We need the small gear on the motor shaft of a micro servo, 200,000 a year. Heights are from the face of the motor's nose, along the shaft.

The shaft is 0.70 mm in diameter and ends at 1.3 mm. A straight knurl, 0.75 mm over its ridges, runs from 0.2 to 1.1 mm. The shaft has end play: from this place it can slide 0.05 mm toward the motor and 0.10 mm away from it. The gear must not touch the nose, and must not creep along the shaft.

It drives a nylon wheel of 53 teeth, module 0.18, 20-degree pressure angle, profile shift -0.45, on an axis 5.5 mm away. The wheel's teeth lie from 0.25 to 0.80 mm. The ratio is 6.625:1, and the wheel's teeth are already thinned for backlash.

The motor runs at up to 31,000 rpm and stalls at 0.72 mN m, in either direction. The air may be dry or damp, with a film of grease on the teeth.

A ratio of 6.625 to a 53-tooth wheel means 8 teeth. So few would be weak at the root, so I shift the profile out by 0.45 module, which matches the wheel's -0.45. The tip diameter comes to 1.94 mm, and 0.21 mm of nylon remains between the rounded root and the bore.

The load is small: 0.72 mN m at a working radius of 0.72 mm is 1 N. Plain PA6 carries that, fills such fine teeth and runs quietly, so the gear is injection moulded.

The bore is 0.69 mm, and the knurl cuts into it to carry the torque. A conical lead-in starts it straight. The bore is blind and 1.2 mm deep, so the closed end stops on the shaft's tip and leaves 0.1 mm to the nose without a gauge. When the shaft slides toward the motor, 0.05 mm is left; when it slides away, the gear starts at 0.20 mm and still covers the wheel's teeth, which start at 0.25 mm. That end is 0.8 mm thick and takes the gate at its centre, where nothing runs.

CAD program (CadQuery, mm):

```python
"""Motor pinion. Its closed end lies on z = 0."""

import math
import cadquery as cq

SEAT_LEAD_IN = 0.3
STAGES = [(0.18, (8, 0.45, 0.9), (53, -0.45, 0.7)), (0.2, (10, 0.45, 0.75), (48, -0.69, 0.6)),
          (0.3, (10, 0.35, 0.65), (28, -0.18, 0.55)), (0.35, (8, 0.35, 0.65), (24, 0.12, 0.65))]
PRESSURE_ANGLE = 20
PINION_THINNING = 0
ADDENDUM = 0.95  # of a module: in room air, with all play taken up, every mesh keeps a contact ratio of 1.1
PINION_H, PINION_END, PINION_PRESS = 2, 0.8, 0.01  # its closed end stops on the motor's shaft
MOTOR_SHAFT_D = 0.7
KNURL_D = 0.75


def polar(radius, angle):
    return cq.Vector(radius * math.cos(math.radians(angle)), radius * math.sin(math.radians(angle)), 0)


def gear_outline(module, teeth, shift, depth, thinning, first_tooth):
    """Involute spur teeth, whose flanks run into fully rounded roots; one tooth points along the angle first_tooth."""
    alpha = math.radians(PRESSURE_ANGLE)
    pitch_r = module * teeth / 2
    base_r, foot_r, tip_r = pitch_r * math.cos(alpha), pitch_r + module * (shift - depth), pitch_r + module * (shift + ADDENDUM)
    radii = [foot_r + (tip_r - foot_r) * (k / 4) ** 1.5 for k in range(5)]

    def roll(r):
        return math.acos(min(base_r / r, 1))

    def half_tooth(r):
        return math.degrees((math.pi / 2 + 2 * shift * math.tan(alpha) - thinning) / teeth + math.tan(alpha) - alpha - math.tan(roll(r)) + roll(r))

    step, foot = 360 / teeth, half_tooth(foot_r)
    tooth = []
    for side in (-1, 1):
        for arc in (radii[:3], radii[2:]):
            tooth.append(cq.Edge.makeThreePointArc(*(polar(r, side * half_tooth(r)) for r in arc)))
    tooth.append(cq.Edge.makeThreePointArc(*(polar(tip_r, side * half_tooth(tip_r)) for side in (-1, 0, 1))))
    tooth.append(cq.Edge.makeTangentArc(polar(foot_r, foot), polar(-1, foot - math.degrees(roll(foot_r))), polar(foot_r, step - foot)))
    return cq.Wire.assembleEdges([edge.rotate(cq.Vector(0, 0, 0), cq.Vector(0, 0, 1), first_tooth + k * step)
                                  for k in range(teeth) for edge in tooth])


def pinion_outline(stage, toward):
    """The pinion of a stage, with a tooth toward its wheel."""
    module, pinion, _ = STAGES[stage]
    return gear_outline(module, *pinion, PINION_THINNING, toward)


bore_r = (MOTOR_SHAFT_D - PINION_PRESS) / 2
lead_in = cq.Solid.makeCone(bore_r, KNURL_D / 2 + PINION_PRESS, SEAT_LEAD_IN,
                            pnt=cq.Vector(0, 0, PINION_H - SEAT_LEAD_IN))  # lead-in for the knurl
pinion = (
    cq.Workplane("XY")
    .newObject([pinion_outline(0, 180)])
    .toPending()
    .extrude(PINION_H)
    .faces(">Z")
    .workplane(origin=(0, 0, PINION_H))
    .hole(2 * bore_r, PINION_H - PINION_END)
    .cut(cq.Workplane(obj=lead_in))
)

result = pinion
```
